- Cover for a satellite receiver and compass on top of a drone's thin mast.
- It closes onto a base 28 mm square. Measured from the base's top face, a lip 24.7 mm square outside stands 1.5 mm high and locates the cover.
- The receiver inside is 22 mm square and 3.5 mm high; an 18 mm square aerial on it reaches 7.5 mm.
- Satellite signals must pass through the top and sides, and nothing near the compass may be magnetic.
- The mast is tuned to a light head, so the cover may weigh 4 g at most.
- It stands in full sun all day and is never opened after assembly.
- 500 a year.

Signals rule out metal, and long days in the sun point to ASA, which weathers better than ABS. The lid is injection moulded, parted at its rim.

It is a plain box, 28 mm square to match the base and 12.5 mm high, with 1.5 mm walls and roof. The 25 mm opening drops over the 24.7 mm lip with 0.15 mm a side at the rim, enough to locate it for gluing. Inside it is 11 mm deep, which leaves 3.5 mm of air above the aerial.

Walls and roof add up to about 2.8 cm³, so the lid weighs about 3 g. Both faces of the walls have 1° of draft. The top edge is rounded by 0.8 mm and the inner corner by 0.4 mm. A shallow V-groove runs out at each corner of the roof.

The part in build123d (millimetres):

```python
"""Antenna lid."""

from build123d import *

DRAFT = 1
CASE_SIDE = 28
CASE_HIGH = 14
CASE_WALL = 1.5
LID_GROOVE_R, LID_GROOVE_SLOPE = 11, 5

with BuildPart() as lid:
    with BuildSketch():
        RectangleRounded(CASE_SIDE, CASE_SIDE, 2)
    extrude(amount=CASE_HIGH - CASE_WALL, taper=DRAFT)
    fillet(lid.faces().sort_by(Axis.Z)[-1].edges(), 0.8)
    with BuildSketch():
        RectangleRounded(CASE_SIDE - 2 * CASE_WALL, CASE_SIDE - 2 * CASE_WALL, 0.7)
    extrude(amount=CASE_HIGH - 2 * CASE_WALL, taper=DRAFT, mode=Mode.SUBTRACT)
    fillet(lid.faces().filter_by(Plane.XY).sort_by(Axis.Z)[1].edges(), 0.4)
    with Locations((0, 0, CASE_HIGH - CASE_WALL)), PolarLocations(LID_GROOVE_R, 4, 45), Locations(Rot(0, LID_GROOVE_SLOPE, 0) * Rot(45, 0, 0)):
        Box(CASE_SIDE / 2, 2, 2, align=Align.MIN, mode=Mode.SUBTRACT)  # a V-groove runs out at each corner

result = lid.part
```
